The front of a 4 kg floor robot rolls on this wheel, which trails in a swivelling fork and turns on a fixed 3 mm steel pin 12 mm above the floor. Around the pin's axis the fork leaves a slot at least 16.2 mm wide, with a roof 13 mm above the axis and an end wall 14 mm in front. It rolls at 0.3 m/s over hard floors, grit and carpet, and may take the robot's whole 40 N for a moment when it drops off a threshold. The robot often turns on the spot, so the wheel must swivel easily and not mark floors. 300,000 are needed each year.

Pin height sets the diameter at about 24 mm, which leaves 1 mm under the fork's roof. At 0.3 m/s the wheel turns at only 240 rpm, so PA6 can run straight on the steel pin without a bearing.

The tread is crowned. On a hard floor it touches near the middle, which keeps scrubbing low when the fork swivels. On carpet the full 15.5 mm width helps to carry it.

I mould it with a ring-shaped recess in each side. They leave a 2.4 mm web and avoid a solid core that would sink. The bore is 3.2 mm at the middle and 3.44 mm at the ends, so both core pins draw out freely.

The part in build123d (millimetres):

```python
"""Caster wheel."""

import math
from build123d import *

DRAFT = 0.6
SIDES = (1, -1)                         # the wheel's two faces, along the pin's axis Z
CASTER_D = 24
CASTER_W = 15.5


def disc(d, at=(0, 0)):
    return Face(Wire.make_circle(d / 2, Plane(origin=(*at, 0))))


def outline(*corners):
    """Straight sides through corners (x, y), or (x, y, radius) where one is rounded."""
    face = Face(Wire.make_polygon([c[:2] for c in corners]))
    for corner in (c for c in corners if len(c) > 2 and c[2]):
        face = face.fillet_2d(corner[2], [face.vertices().sort_by_distance(corner[:2])[0]])
    return face if face.normal_at().Z > 0 else -face


def drawn(sketch, start, end, along="Z", draft=DRAFT):
    plane, sense = {"X": (Plane.YZ, 1), "Y": (Plane.XZ, -1), "Z": (Plane.XY, 1)}[along]
    base, way = plane.offset(sense * start), plane.z_dir * math.copysign(1, sense * (end - start))
    solids = []
    for face in (f for s in (sketch if isinstance(sketch, list) else [sketch]) for f in s.faces()):
        prism = extrude(base * face, abs(end - start), dir=way, mode=Mode.PRIVATE).solid()
        walls = [f for f in prism.faces() if abs(f.normal_at().dot(way)) < 0.5]
        solids.append(prism.draft(walls, Plane(base.origin, z_dir=way), draft) if draft else prism)
    return solids


def pocket(sketch, start, end, along="Z", draft=DRAFT):
    add(drawn(sketch, start, end, along, draft), mode=Mode.SUBTRACT)


def turned(*corners, mode=Mode.ADD):
    """A profile (r, z) revolved about Z."""
    return revolve(Plane.XZ * outline(*corners), Axis.Z, mode=mode)


half, r = CASTER_W / 2, CASTER_D / 2
with BuildPart() as wheel:
    turned((1.72, -half), (r - 2.5, -half), (r + 0.3, 0, 6), (r - 2.5, half), (1.72, half), (1.6, 0))
    for way in SIDES:
        pocket(disc(CASTER_D - 9) - disc(7), way * half, way * 1.2, draft=2)

result = wheel.part
```
